Job: hold the lower hem of a rubber gaiter on the wrist collar of a prosthetic hand, and form the collar's visible outer ring.

Heights are from the collar's underside.

- Collar, aluminium: 47.2 mm across up to 1 mm, then a knurled flange of 49.4 mm from 1 to 4.5 mm.
- Gaiter hem: sits on a 46.2 mm seat from 4.5 to 7 mm and reaches up to 8 mm; 50.3 mm outside when free. It has a bead inside that must stay in its groove. Squeeze the hem's wall by about a fifth.
- The ring can only be fitted from below, after the gaiter is on.
- The gaiter folds outward again at 8.6 mm; keep below that, and within 55 mm across.
- It touches skin and sleeves, and meets sweat. It must come off for a new gaiter.
- Quantity: 150 a year.

The ring has to pass the flange before it reaches the rubber. Its upper bore is turned to 49.2 mm, and the press on the flange below holds it open at about 49.5 mm once the ring is seated. On the hem that leaves (49.5 - 46.2) / 2 = 1.65 mm for a wall of 2.05 mm, which is the 20% squeeze. The bore's mouth opens to 50.3 mm, the hem's own size, and gathers the rubber.

Lower down the bore is 49 mm, a press of 0.4 mm on the knurl. That strains the ring by 0.8%, about 23 MPa, a third of acetal's yield. A lip 1 mm thick reaches in to 47.4 mm, under the flange, and stops the ring at the right height.

The press has to survive warmth. Acetal grows by about 0.11 mm per metre and kelvin, aluminium by 0.023 mm. On 49.4 mm the difference is 0.0043 mm per kelvin, so with a press of only 0.08 mm a ring fitted at 20 °C would be loose on the knurl at 39 °C, and only the rubber's grip would still hold it. Of 0.4 mm, 0.23 mm is left at 60 °C. Over the years acetal lets go of about half such a stress; even then 0.03 mm is left.

The ring is pushed on at 80 °C. It has then grown by 0.32 mm, so that its upper bore clears the 49.4 mm flange and the knurl doesn't scrape it. For a new gaiter it is warmed with hot air and pushed off again.

Outside it is 52 mm, with a groove and a 53 mm bead above; a small notch is drilled at the front. Acetal doesn't corrode in sweat. At this number it is turned from rod in one chucking, without a mould.

The model, in build123d:

```python
"""Gaiter clamp. The collar's outer ring: pushed up from below, it shuts the gaiter's bead in its groove.
The collar's underside is at z = 17."""

from math import radians, tan
from build123d import *

COLLAR_D, COLLAR_Z, COLLAR_TOP = 52, 17, 21.5
BAND_D, BAND_Z, BAND_NECK_D = 53, 22.8, 51
BAND_NOTCH_D, BAND_NOTCH_DEPTH, BAND_NOTCH_AT = 2, 0.4, (0, -COLLAR_D / 2, COLLAR_TOP)
HUB_SEAT = 49  # a press of 0.4 on the collar's flange, so that it still grips when warm
LIP_D = 47.4
LIP_TOP = 18
RIM_TOP = 25
HEM_D, CLAMP_BORE = 50.3, 49.2  # the press opens the bore to about 49.5, and so the clamp squeezes the gaiter's hem by 20%


def profile(plane, corners, grow=0):
    """A polygon on a plane; a third number rounds that corner."""
    flat = [c[:2] for c in corners]
    if sum(a[0] * b[1] - a[1] * b[0] for a, b in zip(flat, flat[1:] + flat[:1])) < 0:
        flat.reverse()
    with BuildSketch(plane) as sketch:
        Polygon(*flat, align=None)
        for corner in corners:
            if len(corner) > 2:
                fillet(sketch.vertices().sort_by_distance((*corner[:2], 0))[0], corner[2])
        if grow:
            offset(amount=grow)
    return sketch.sketch


def half_section(points):
    """(radius, z) points of a turned piece."""
    return profile(Plane.XZ, list(points))


def drilled(d, at, along, depth, point=118):
    """A blind hole that ends in the drill's point; depth is that of the full diameter."""
    shape = [(0, -0.01), (d / 2, -0.01), *([(d / 2, depth)] if depth else []), (0, depth + d / 2 / tan(radians(point / 2)))]
    revolve(Plane(at, z_dir=along).location * half_section(shape), Axis(at, along), mode=Mode.SUBTRACT)


CLAMP_OUTSIDE = [(BAND_D / 2 - 0.4, RIM_TOP), (BAND_D / 2, RIM_TOP - 0.4), (BAND_D / 2, BAND_Z), (BAND_NECK_D / 2, BAND_Z), (BAND_NECK_D / 2, COLLAR_TOP),
                 (COLLAR_D / 2, COLLAR_TOP), (COLLAR_D / 2, COLLAR_Z)]
CLAMP_INSIDE = [(HEM_D / 2, RIM_TOP), (CLAMP_BORE / 2, RIM_TOP - 0.6), (CLAMP_BORE / 2, COLLAR_TOP), (HUB_SEAT / 2, COLLAR_TOP - 0.5), (HUB_SEAT / 2, LIP_TOP),
                (LIP_D / 2, LIP_TOP), (LIP_D / 2, COLLAR_Z)]

with BuildPart() as part:
    revolve(half_section(CLAMP_OUTSIDE + CLAMP_INSIDE[::-1]), Axis.Z)
    drilled(BAND_NOTCH_D, BAND_NOTCH_AT, (0, 1, 0), BAND_NOTCH_DEPTH)

result = part.part
```
